Six of these brace the foot of a jib crane's column, a pipe 457.2 mm outside with a wall of only 6.35, against the plate it stands on. Take the column's axis and the plate's top as datum: along each brace's mid-plane the plate reaches out to a radius of 577, and a 5 mm weld bead runs round the pipe's foot. An anchor rod stands 480 out along that plane and 67.5 to one side, under a washer 60 across that must stay free for a spanner. At worst it is pulled up with 10 kN. That makes 900 a year, for indoor use.

The thin pipe wall decides the height. The anchor's 10 kN acts 251 mm outside the pipe, so the brace brings 2.5 kN m to the wall. Over 540 mm of contact the push peaks at 6 × 2.5e6 / 540² = 51 N/mm; half the height would give four times that.

So it is a triangle 550 high with a foot of 333.4, which ends at a radius of 562 and leaves plate for a weld round its end. It is laser cut from 20 mm S235. Stress in the brace itself is under 10 MPa, so strength doesn't call for that thickness. From its face to the washer there are still 27 mm.

The heel is cut off by 10 to clear the bead round the pipe. Both tips end in a blunt land of 4, because a sharp point would burn away in cutting and welding.

CAD program (FreeCAD, mm):

```python
"""Base gusset. x runs outward from the pipe's outer face, 228.6 from the column's axis, and z up from the plate's top."""

import FreeCAD as App
import Part
from FreeCAD import Vector

IN = 25.4
RIB_T = 20
MAST_D = 18 * IN
BASE_RIB_R, BASE_RIB_H = 562, 550
RIB_LAND = 4  # a gusset's tips are blunt, or they would burn away
RIB_SNIPE = 10  # clears the fillet weld round the pipe
foot = BASE_RIB_R - MAST_D / 2
height = BASE_RIB_H

points = [(RIB_SNIPE, 0), (foot, 0), (foot, RIB_LAND), (RIB_LAND, height), (0, height), (0, RIB_SNIPE)]
profile = Part.makePolygon([Vector(x, -RIB_T / 2, z) for x, z in points + points[:1]])
rib = Part.Face(profile).extrude(Vector(0, RIB_T, 0))

result = rib
Part.show(result)
```
